- A belt wheel's axle slides along a slot to tighten the belt, and is then locked. This piece passes the locking force to the block round the slot.
- Datum: the axle's centre on the block's rear face.
- The slot is 20 mm wide and 32 mm long with round ends. The axle moves 6 mm each way from its middle.
- The axle ends 2 mm below that face and has an M12 thread. The screw is 30 mm long, with an 18 mm head.
- Clamping force: 20 kN.
- The flat face reaches 38 mm to each side of the slot's centre line.
- 20 a year, indoors.

A standard M12 washer, 24 mm across, would catch only 2 mm of metal on each side of the 20 mm slot. This one is 40 mm, so it has 10 mm on each side wherever the axle stands.

The slot makes it a short bridge. Half the 20 kN goes down each side, about 12 mm from the centre, while the screw head presses about 5 mm from it: 10,000 x 7 = 70,000 N mm. Through the 13 mm bore the section is 27 mm wide and 8 mm thick, which gives about 240 MPa. C45 takes that without hardening.

Because the axle ends 2 mm below the face, the washer seats on the block and the screw truly clamps. Of its 30 mm, 20 remain for the thread.

It is a plain ring turned from bar and blackened, flat on both sides, so it cannot be fitted wrongly.

CAD program (CadQuery, mm):

```python
"""Axle washer."""

import cadquery as cq

AXLE_WASHER = (13, 40, 8)


def make_sleeve(bore, d, length):
    return cq.Workplane("XY").circle(d / 2).circle(bore / 2).extrude(length)


def make_axle_washer():
    return make_sleeve(*AXLE_WASHER)


result = make_axle_washer()
```
